- Insulate the copper coils from the laminated core in one slot of a 0.75 kW motor's stator.
- Measure from the motor axis and the core's end faces. The core is 112 mm long.
- The slot's flat foot lies 32.4 mm from the axis and is 4.54 mm wide. The sides open outward at 7.5° each, into a round end of 3.4 mm radius centred 41.2 mm from the axis.
- A 2.2 mm gap joins the foot to the bore. The coils are drawn in there by machine.
- A separate insulating strip closes the gap. It lies against the liner's inside from 32.4 to 35.4 mm.
- The coil heads begin 3 mm beyond each end face.
- Supply is up to 400 V three-phase, in star with an earthed neutral. Halls reach 40 °C; coil temperature is still to be measured. The winding is varnished.
- 72,000 a year.

- **Voltage:** copper to core sees 400/√3 × √2 = 327 V at its peak. Across 0.25 mm that is 1.3 kV/mm, far below what polyester film withstands. The thickness is there to survive the wires being drawn past it.
- **Cost in copper:** the film takes about 7 mm² of the slot's 68 mm², so a thicker one would crowd out wire.
- **Shape:** a strip is cut from film and folded into a U that follows the sides and round end. It stays open at the foot, with 4.04 mm between its legs, so the coils can enter and the closing strip can lap inside.
- **Length:** 118 mm, which leaves a 3 mm cuff beyond each end face. Without it, wire leaving the slot would lie on the core's sharp edge.
- **Endwise hold:** with plain ends, only friction would keep the liner in place while the coils are drawn in, and a slip of 3 mm would bare the core's edge at one end. The strip is therefore cut 123 mm long and 2.5 mm at each end folded back outward, so that the folds catch on the core's end faces. The folded liner is 118 mm long, with 113 mm between the folds: the 1 mm of play lets them spring open on a core stacked slightly long, and at least 2.5 mm of cuff stays beyond each end face.
- **Heat:** polyester film is usually good for about 130 °C. If the coils measure hotter, the film must change.

CAD program (build123d, mm):

```python
"""Slot liner."""

from math import cos, pi, sin, tan
from build123d import *

CORE_LENGTH = 112
SLOTS = 24
SLOT_FOOT = 32.4
SLOT_TOP = 41.2
SLOT_ROUND = 3.4
LINER = 0.25
CUFF = 3
FOLD = 2.5  # film turned back outward at each end


def slot_section(inset, start=SLOT_FOOT):
    """A stator slot along +X, or what lies so far within it: round at the top, between teeth of even width."""
    lean, radius = pi / SLOTS, SLOT_ROUND - inset
    x, y = SLOT_TOP - radius * sin(lean), radius * cos(lean)
    foot = y - (x - start) * tan(lean)
    with BuildSketch(mode=Mode.PRIVATE) as slot:
        with BuildLine():
            Polyline((x, y), (start, foot), (start, -foot), (x, -y))
            ThreePointArc((x, -y), (SLOT_TOP + radius, 0), (x, y))
        make_face()
    return slot.sketch


with BuildPart() as liner:
    with BuildSketch(Plane.XY.offset(-CUFF)):
        add(slot_section(0))
        add(slot_section(LINER), mode=Mode.SUBTRACT)
    extrude(amount=CORE_LENGTH + 2 * CUFF)
    for z in (-CUFF, CORE_LENGTH + CUFF - FOLD):  # the film lies double here, and catches on the core's end faces
        with BuildSketch(Plane.XY.offset(z)):
            add(slot_section(-LINER))
            add(slot_section(LINER), mode=Mode.SUBTRACT)
        extrude(amount=FOLD)

result = liner.part
```
